- The fixed half of a drone's rotor motor: it holds stator and bearings under the arm's pod.
- Datum: rotor axis, z up from the arm's axis. All heights are negative.
- Pod: rim 65 across at z -34, with a recess 61.4 across above it. Four M3 screws come from above at x ±9, y ±24.5.
- Bearings: two of 8 × 16 × 5, undersides at -50 and -41. A wave washer, 0.6 high when fitted, preloads the upper one from below with 15 N.
- Stator: bore 21.04, 9 high, top at -39.5. Its windings reach up to -37.6 between radii 15 and 26.
- The turning bell's rim reaches up to -37.2.
- Speed controller above, on a 0.8 thermal pad from -32.6; M2 screws at (-18.5, -9) and (16.5, 9). Three phase wires pass at x 24.5.
- Load: 42 N upward from the rotor, 1.2 N m on the stator.
- 12,000 a year.

Two bearing seats have to be in line and square to the stator, so this is a turned part, each seat bored from its own end. 6061-T6 machines cleanly and takes the controller's heat; it is anodised against rain.

The rotor pushes upward. The lower bearing is pressed in, 16 M6, against a land of 14 mm bore that touches only its outer ring, so the 42 N runs straight into metal. The upper bearing slides in a 16 H6 seat on its wave washer, which takes up the play in both.

The hub tube is 21 mm outside, leaving 2.5 mm round the bearings. The stator is bonded on it against a shoulder: 1.2 N m at 10.5 mm radius is 114 N on nearly 600 mm² of glue, 0.2 MPa.

The plate is 4 mm thick, with its underside at -36.6, 0.6 above the turning rim. A 61.2 mm pilot centres it in the pod. An 8 mm hole passes the phase wires.

CAD program (FreeCAD, mm):

```python
"""Motor base."""

import FreeCAD as App
import Part
from FreeCAD import Vector

SIDES = (-1, 1)

FOOT_RIM = -34
MOTOR_R = 32.5
BASE_TOP = -32.6
BASE_UNDER = -36.6
MOTOR_SCREWS = [Vector(x, s * 24.5, BASE_TOP) for x in (-9, 9) for s in SIDES]
HUB_TUBE_R = 10.5
BEARING_ZS = (-41, -50)
PHASE_WAY, PHASE_WAY_D = Vector(24.5, 0, BASE_TOP), 8
ESC_SCREWS = [Vector(x, y, BASE_TOP) for x, y in ((-18.5, -9), (16.5, 9))]
BASE_END, BEARING_R, FLOATING_R, BEARING_W, LAND_R, PRELOAD_GAP = BEARING_ZS[1], 7.995, 8.005, 5, 7, 0.6
LAND_FROM, LAND_TO = BEARING_ZS[1] + BEARING_W, BEARING_ZS[0] - PRELOAD_GAP
STATOR_SHOULDER = -39.5
BASE_OUTSIDE = [(HUB_TUBE_R - 0.4, BASE_END), (HUB_TUBE_R, BASE_END + 0.4), (HUB_TUBE_R, STATOR_SHOULDER), (12, STATOR_SHOULDER), (12, BASE_UNDER),
                (MOTOR_R - 0.4, BASE_UNDER), (MOTOR_R, BASE_UNDER + 0.4), (MOTOR_R, FOOT_RIM)]
BASE_PILOT = [(MOTOR_R - 1.9, FOOT_RIM), (MOTOR_R - 1.9, BASE_TOP - 0.4), (MOTOR_R - 2.3, BASE_TOP)]
UPPER_SEAT = [(FLOATING_R + 0.4, BASE_TOP), (FLOATING_R, BASE_TOP - 0.4), (FLOATING_R, LAND_TO)]
LOWER_SEAT = [(BEARING_R + 0.4, BASE_END), (BEARING_R, BASE_END + 0.4), (BEARING_R, LAND_FROM)]
BASE_BORES = [(MOTOR_SCREWS, 3, 5), (ESC_SCREWS, 2, 5), ([PHASE_WAY], PHASE_WAY_D, 5)]  # places, d, depth

profile = [*BASE_OUTSIDE, *BASE_PILOT, *UPPER_SEAT, (LAND_R, LAND_TO), (LAND_R, LAND_FROM), *LOWER_SEAT[::-1]]
points = [Vector(r, 0, z) for r, z in profile]
base = Part.Face(Part.makePolygon(points + points[:1])).revolve(Vector(0, 0, 0), Vector(0, 0, 1), 360)

drillings = [Part.makeCylinder(d / 2, depth + 1, place - Vector(0, 0, depth))
             for places, d, depth in BASE_BORES for place in places]

result = base.cut(drillings)
Part.show(result)
```
